A hydraulic cylinder's 28 mm chromed rod leaves its head through this part, which guides it and keeps the oil in. Datum: the head's outer face, outward positive.

- Head: a 44 mm bore with a tapered mouth, then an M42 x 1.5 thread from -7.5 to -18, then a 37 mm chamber from -25 to -46 with the oil port, 15 mm wide and centred at -37, in its side.
- Oil must pass freely round the part in that chamber, at up to 16 L/min.
- 7 MPa working pressure, 14 MPa in test.
- Bought seals: a buffer ring to ISO 7425-2, a U-cup to ISO 5597, a snap-in wiper to ISO 6195 type A, and a 2.5 mm O-ring toward the head.
- The rod's fork comes down to +62.
- Six M8 screw heads stand on the head's outer face, up to +8, and leave a circle of 64 mm free between them.
- It must come off for new seals, and be non-magnetic.

Thirty are wanted each year.

The rod slides in it, so the whole part is phosphor bronze and needs no separate guide bush. Bore, seal grooves, pilot and thread are turned in one chucking, which keeps the rod in line with the cylinder.

A sleeve reaches 42 mm into the head and gives about 1.5 rod diameters of plain guide below the first seal, where oil wets it. Its 34 mm outside leaves a gap of (37 − 34) / 2 = 1.5 mm in the chamber. Through this the oil turns into the port, so it has about π × 15 × 1.5 = 71 mm²; 16 L/min then runs at 3.8 m/s and loses only about 0.1 bar.

Buffer ring, U-cup and wiper follow outward in a nose 60 mm in diameter and 28 mm high. The wiper snaps behind a 2 mm lip. A 4 mm pilot centres the part in the 44 mm bore and keeps the O-ring below the tapered mouth.

In test the oil pushes with 14 × π/4 × (44² − 28²) = 12.7 kN, which puts about 19 MPa of shear on the 10.5 mm thread. Two 5 mm holes in the nose take a hook spanner.

The part in FreeCAD (millimetres):

```python
"""Gland. Bronze rod guide; its shoulder bears on the head at z = 0."""

import math
import FreeCAD as App
import Part
from FreeCAD import Vector

SLIP = 0.05  # comes off the shaft of each running or sliding fit
BREAK = 0.5
TWIST_POINT = 118  # of the drill press's drills
CORD_DEEP = 2
ROD_D = 28
NOSE_D, NOSE_H = 60, 28
GLAND_THREAD = 42
GLAND_THREAD_L = 10.5
GLAND_NECK_D = 40
GLAND_NECK_L = 3.5
SLEEVE_D = 34
GLAND_L = 42
GLAND_BORE, GLAND_PILOT = GLAND_NECK_D + 2 * CORD_DEEP, 4  # the pilot centres the gland, and keeps its O-ring below the lead-in
GLAND_NECK_Z = -GLAND_PILOT - GLAND_NECK_L
BUFFER_D, BUFFER_Z, BUFFER_W = 35.3, 1, 3.2  # ISO 7425-2 housing
CUP_D, CUP_Z, CUP_W = 36, 9, 6.3  # ISO 5597 housing
WIPER_D, WIPER_W, WIPER_LIP_D, WIPER_LIP = 36, 5, 33.5, 2  # ISO 6195 type A housing
WIPER_Z = NOSE_H - WIPER_LIP - WIPER_W
HOOK_D, HOOK_DEEP, HOOK_Z, HOOK_ANGLES = 5, 4, 17, (55, 235)

ORIGIN, AXIS_Z = Vector(0, 0, 0), Vector(0, 0, 1)


def contour(*corners):
    """Points along a turned outline, in the XZ plane. A corner is (diameter, z), or (diameter, z, chamfer)."""
    spots, points = [Vector(c[0] / 2, 0, c[1]) for c in corners], []
    for k, (corner, spot) in enumerate(zip(corners, spots)):
        if len(corner) == 2:
            points.append(spot)
        else:
            points += [spot + (spots[n % len(spots)] - spot).normalize() * corner[2] for n in (k - 1, k + 1)]
    return points


def half(*corners):
    """The half section of a turned piece, to be revolved about Z."""
    points = contour(*corners)
    return Part.Face(Part.makePolygon(points + points[:1]))


def band(inner, outer, z, width):
    """The half section of a groove or a plain ring."""
    return half((inner, z), (outer, z), (outer, z + width), (inner, z + width))


def hole(d, depth, point):
    """A hole from z = 0 downward that ends in the drill's point."""
    above = 1  # the tool starts clear of the surface
    tip = -depth - d / 2 / math.tan(math.radians(point / 2))
    return half((0, above), (d, above), (d, -depth), (0, tip)).revolve(ORIGIN, AXIS_Z, 360)


def facing(at, way):
    """A place whose z points along way."""
    return App.Placement(at, App.Rotation(AXIS_Z, way))


GLAND_OUTSIDE = [(SLEEVE_D, -GLAND_L, BREAK), (SLEEVE_D, GLAND_NECK_Z - GLAND_THREAD_L), (GLAND_THREAD, GLAND_NECK_Z - GLAND_THREAD_L, 1), (GLAND_THREAD, -GLAND_PILOT),
                 (GLAND_BORE - SLIP, -GLAND_PILOT, 0.2), (GLAND_BORE - SLIP, 0), (NOSE_D, 0, BREAK), (NOSE_D, NOSE_H, 1)]
GLAND_INSIDE = [(WIPER_LIP_D, NOSE_H, 0.3), (WIPER_LIP_D, WIPER_Z), (ROD_D, WIPER_Z, 0.3), (ROD_D, -GLAND_L, BREAK)]
GLAND_GROOVES = [(BUFFER_D, BUFFER_Z, BUFFER_W), (CUP_D, CUP_Z, CUP_W), (WIPER_D, WIPER_Z, WIPER_W)]
HOOKS = [App.Placement(ORIGIN, App.Rotation(AXIS_Z, a)) * facing(Vector(NOSE_D / 2, 0, HOOK_Z), Vector(1, 0, 0)) for a in HOOK_ANGLES]

gland = half(*GLAND_OUTSIDE, *GLAND_INSIDE).revolve(ORIGIN, AXIS_Z, 360)
gland = gland.cut(band(GLAND_NECK_D, NOSE_D, GLAND_NECK_Z, GLAND_NECK_L).revolve(ORIGIN, AXIS_Z, 360))
for groove in GLAND_GROOVES:
    gland = gland.cut(band(ROD_D - 1, *groove).revolve(ORIGIN, AXIS_Z, 360))
for hook in HOOKS:  # for a hook spanner
    gland = gland.cut(hole(HOOK_D, HOOK_DEEP, TWIST_POINT).transformed(hook.toMatrix()))

result = gland.removeSplitter()
Part.show(result)
```
